- Two of these close round a seam between two pieces of a robot arm and draw them together.
- Datum: the plane where the pieces meet, and their common axis.
- Each piece ends in a flange Ø92, 2.5 mm thick at its rim, with a back that slopes 15° down to a neck Ø86. Its shoulder lies 5.9 mm from the plane, but at three of an arm's five seams one of the two shoulders lies at 5.6 mm.
- A rubber ring, 1.9 mm thick, is stretched over the closed clamp. Nothing may stand out beyond Ø116.
- The seam is bent or twisted with up to 250 Nm. A dowel in the flanges takes the twist that friction doesn't.
- The seam must open with a hand tool, in a machine.
- 40,000 halves a year.

Both halves are the same piece, so one tool makes all 40,000. One end has a recess for a screw's head, the other a thread. Turned by 180°, each half meets its twin.

The blank is forged in 6061-T6, then turned and milled. Its groove has 15° flanks that bear on the flanges' backs and a floor that clears their rims by 0.4 mm. A 1.5 mm slit between the halves makes sure that the flanks tighten first.

Two M4 screws at 3 Nm pull with about 3 / (0.2 × 0.004) = 3,750 N each. With friction of 0.15, the wedge turns this into π × 3,750 / tan 23.5° = 27 kN along the axis. Even if the flanges met over their whole disc, the seam would open only at 27,000 × 0.046 / 4 = 310 Nm.

The clamp is 10.8 mm wide, for the 11.5 mm between the closest shoulders, where it clears the nearer one by 0.2 mm, and Ø111 outside, so the rubber ring stays within the limit.

The part in FreeCAD (millimetres):

```python
"""Large half clamp."""

import math
import FreeCAD as App
import Part
from FreeCAD import Vector

LEAD_IN = 0.5
DRILL_POINT = 140
PITCH = {2: 0.4, 3: 0.5, 4: 0.7, 6: 1}
CLEARANCE = {2: 2.4, 3: 3.4, 4: 4.5, 6: 6.6}
COUNTERBORE = {3: 6, 4: 7.5, 6: 11}
FLANGE_TIP = 2.5
FLANGE_DEPTH = 3
FLANGE_SLOPE = 15
CLAMP_W = 10.8
CLAMP_SLIT = 1.5
CLAMP_SEAT = 7.5
CLAMP_SCREW = 4
CLAMP_THREAD = 9.5


class Coupling:
    """One size of clamped connection. The mating plane is z = 0."""

    def __init__(self, tip_r):
        self.tip_r = tip_r
        self.neck_r = tip_r - FLANGE_DEPTH
        self.screw_r = tip_r + 4.5
        self.clamp_r = tip_r + 9.5

    def back(self, r):
        """The thickness of a flange at this radius."""
        return FLANGE_TIP + (self.tip_r - r) * math.tan(math.radians(FLANGE_SLOPE))


WIDE = Coupling(tip_r=46)


def turned(outline, angle=360):
    """The solid of a turned outline of (radius, z)."""
    points = [Vector(r, 0, z) for r, z in outline]
    face = Part.Face(Part.makePolygon(points + points[:1]))
    return face.revolve(Vector(0, 0, 0), Vector(0, 0, 1), angle)


def point_length(d):
    return d / 2 / math.tan(math.radians(DRILL_POINT / 2))


def blind_hole(d, depth, drill_d, drill_depth):
    """A hole along -z, and the drilled hole that goes on under it."""
    return turned([
        (0, 0),
        (d / 2, 0),
        (d / 2, -depth),
        (drill_d / 2, -depth),
        (drill_d / 2, -drill_depth),
        (0, -drill_depth - point_length(drill_d)),
    ])


def tapped(size, depth):
    return blind_hole(size, depth, size - PITCH[size], depth + 2 * PITCH[size])


def clamp_outline(c):
    """The section of a clamp; its groove bears on the backs of both flanges"""
    inner, root, half = c.neck_r + 0.6, c.tip_r + 0.4, CLAMP_W / 2
    return [
        (inner, -half),
        (c.clamp_r, -half),
        (c.clamp_r, half - LEAD_IN),
        (c.clamp_r - LEAD_IN, half),
        (inner, half),
        (inner, c.back(inner)),
        (root, c.back(root)),
        (root, -c.back(root)),
        (inner, -c.back(inner)),
    ]


def clamp_recess(c):
    """The floor of the recess for a screw's head, which is open outward"""
    x, y, r = c.screw_r, CLAMP_SEAT, COUNTERBORE[CLAMP_SCREW] / 2
    arc = Part.Arc(Vector(x, y, r), Vector(x - r, y, 0), Vector(x, y, -r))
    sides = Part.makePolygon([
        Vector(x, y, -r),
        Vector(x + 6, y, -r),
        Vector(x + 6, y, r),
        Vector(x, y, r),
    ])
    return Part.Face(Part.Wire([arc.toShape()] + sides.Edges))


def make_half_clamp(c):
    """Both halves are alike: one end is recessed and the other tapped"""
    half = turned(clamp_outline(c), 180)
    slit = Part.makeBox(2 * c.clamp_r + 2, 1 + CLAMP_SLIT / 2, 2 * CLAMP_W,
                        Vector(-c.clamp_r - 1, -1, -CLAMP_W))
    half = half.cut(slit)

    bore = Part.makeCylinder(CLEARANCE[CLAMP_SCREW] / 2, CLAMP_SEAT,
                             Vector(c.screw_r, 0, 0), Vector(0, 1, 0))
    half = half.cut(bore)
    half = half.cut(clamp_recess(c).extrude(Vector(0, c.clamp_r, 0)))

    thread = tapped(CLAMP_SCREW, CLAMP_THREAD)
    thread.Placement = App.Placement(Vector(-c.screw_r, CLAMP_SLIT / 2, 0),
                                     App.Rotation(Vector(1, 0, 0), 90))
    return half.cut(thread).removeSplitter()


result = make_half_clamp(WIDE)
Part.show(result)
```
